Design the rear closure of a spring can that balances a robot's arm. Measure from the can's axis, which lies roughly level.

- The can's rear flange is 370 mm across, with a bore of 296 mm. It has eight tapped M12 holes on a 334 mm circle, the first 22.5° from horizontal.
- When the rod is unhooked, the springs press a piston, 290 mm across with a 2 mm chamfer, against the closure with 23 kN. Its back is flat but for four screw heads, which stand 12 mm proud within a 54 mm circle at its middle.
- A press tool at least 100 mm across must reach the piston along the axis. By the same way a jack, held on the closure, keeps the piston in against the 23 kN until the rod is hooked up. A round hatch of 170 mm covers that way afterwards, with four M8 screws on a 140 mm circle, level and upright.
- An M20 × 1.5 drain plug with a 25 mm collar and 14 mm of thread sits 137 mm straight below the axis.
- Wet foundry air; 1,500 a year.

The piston's rim pushes at a radius of 143 mm and the screws hold at 167 mm, so the load acts on a lever of only 24 mm. Spread round the rim, 23 kN gives about 26 N/mm, which bends the 15 mm plate to roughly 16 MPa near the screws and 32 MPa at the edge of its central opening. Mild steel is ample for that, and 15 mm also gives the M8 and M20 threads enough length without added bosses.

Two things rule out a 12 mm plate. Hung on the hatch's four M8 threads, the jack would bend it to about 240 MPa at the edge of the opening, and mild steel yields at 235 MPa. The drain plug's thread would also stand 2 mm into the can, so that the unhooked piston landed on the plug instead of the plate. At 15 mm the jack causes about 155 MPa, and the plug ends 1 mm short of the inner face. The M12 screws, 35 mm long, reach 20 mm into the can.

A flat plate can be laser-cut in one pass, then tapped. The outline is an octagon with 40 mm corner radii. Its corners carry the M12 screws and end just inside the can's flange. Its flats, 174 mm from the axis, still overlap the bore by 26 mm for the sealant.

The central opening is 110 mm: it passes the press tool and the piston's screw heads, and leaves the hatch a seat 30 mm wide. The outer edges are broken by 0.3 mm, and the plate is painted against rust.

The part in OpenSCAD (millimetres):

```openscad
// End plate.

$fn = 192;

EDGE_BREAK = 0.3;  // turned or brushed off the cut edges that a hand meets, where a piece is too large to be tumbled
CLEARANCE = 13.5;  // M12

CAN_BORE = 148;
CAN_REAR = -160;
CAN_FLANGE = 185;
t = 15;  // the plate's thickness, which bears the jack and hides the drain plug's thread
END_BOLTS = 167;  // radius of their ring
HATCH_WAY = 110;
HATCH_BOLTS = 70;  // radius of their ring
HATCH_THREAD = 8;  // M8, tapped right through
CAN_DRAIN = 11 - CAN_BORE;
PLUG = 20;  // DIN 908 M20 x 1.5
CORNER = 40;
eps = 0.01;

module ring(r, count, start = 0) {
    for (k = [0 : count - 1])
        rotate(start + 360 * k / count) translate([r, 0]) children();
}

// The octagon with rounded corners, drawn in by inset.
module outline(inset = 0) {
    offset(r = CORNER - inset)
        offset(delta = -CORNER)
            rotate(22.5) circle(r = CAN_FLANGE + 3, $fn = 8);
}

module end_plate_blank() {
    hull() {
        linear_extrude(t) outline(EDGE_BREAK);
        translate([0, 0, EDGE_BREAK])
            linear_extrude(t - 2 * EDGE_BREAK) outline();
    }
}

module holes() {
    circle(d = HATCH_WAY);  // for the press tool
    ring(END_BOLTS, 8, 22.5) circle(d = CLEARANCE);
    ring(HATCH_BOLTS, 4) circle(d = HATCH_THREAD);
    translate([0, CAN_DRAIN]) circle(d = PLUG);
}

translate([CAN_REAR - t, 0, 0])
    rotate([90, 0, 90])
        difference() {
            end_plate_blank();
            translate([0, 0, -eps]) linear_extrude(t + 2 * eps) holes();
        }
```
